Coloured top cover with sun visor for a kiosk's head, 100 a year.

- Datum: middle of the column (x right, y rear), z = 0 at the head's flat top.
- The head is 330 wide; its face lies at y = −120, its rear at y = 80. The cover must shade the face by about 160.
- Side covers stand left and right, with outer faces at x = ±187.5, rear edge at y = 92 and tops at z = −1. The roof should finish flush with them.
- A flat ABS plate, 2.5 thick, closes it from below, level with z = 0. Six ABS bosses, 20 across, stand on that plate up to z = 12.25 at (±120, −85), (±120, 40) and (±52, −185). They carry the fixing screws and a small lamp box, and must be fixed to the roof.
- Total height above the head: 20 at most. No screws may show from outside.
- Indoors, wiped with wet cloths.

It is a large, shallow shell with a clean outside, at 100 a year. Vacuum forming suits that: one simple tool, coloured sheet and no painting. ABS forms well and takes solvent cement, which fixes the bosses without a screw showing on top.

The pan is 375 × 372 mm. That brings it flush with the side covers and puts its front edge at y = −280, 160 mm ahead of the face. It is 15 mm deep. The 3 mm sheet thins to about 2.75 mm, so the inside lies at 12.25 mm, exactly on the bosses.

The walls lean by 3° so the pan comes off its tool. The upper edge is rounded to 5 mm and the corners to 7 mm, because the sheet would thin too much over sharp ones.

The overhanging visor would be limp as a single sheet. Cemented to the bosses on the plate below, it works together with that plate and is much stiffer. After forming, the rim is only trimmed, and there are no holes to drill.

The part in OpenSCAD (millimetres):

```openscad
// Hood roof. The origin is the middle of the pan's rim, which lies at x = 0, y = -94, z = 0 from the brief's datum.

$fn = 96;

LINER_T = 10;
HOOD_WALL = 2.75;
HALF = 165;
HEAD_REAR = 80;
ROOF_T = 15;
WING_T = 12.5;
HOOD_DRAFT = 3;
HOOD_EDGE = 5;
VISOR = -280;
HOOD_REAR = HEAD_REAR + 12;
WING_X = HALF + LINER_T;
HOOD_HALF = WING_X + WING_T;
ROOF_L = HOOD_REAR - VISOR;
ROOF_R = 7;  // corner radius of the rim
EPS = 0.01;

// A drafted corner post with a rounded top edge; it starts below z = 0 by the given amount.
module corner(radius, height, edge, below) {
    steps = 24;
    arc_x = radius - (height - edge) * tan(HOOD_DRAFT) - edge / cos(HOOD_DRAFT);
    rotate_extrude()
        polygon([
            [0, -below],
            [radius + below * tan(HOOD_DRAFT), -below],
            for (i = [0:steps])
                let (a = HOOD_DRAFT + (90 - HOOD_DRAFT) * i / steps)
                    [arc_x + edge * cos(a), height - edge + edge * sin(a)],
            [0, height]
        ]);
}

// The outside of a vacuum-formed pan, or with an inset the tool that it is drawn over.
module dome(depth, inset, below = 0) {
    hull()
        for (x = [-1, 1], y = [-1, 1])
            translate([x * (HOOD_HALF - ROOF_R), y * (ROOF_L / 2 - ROOF_R), 0])
                corner(ROOF_R - inset, depth - inset, HOOD_EDGE - inset, below);
}

difference() {
    dome(ROOF_T, 0);
    dome(ROOF_T, HOOD_WALL, EPS);
}
```
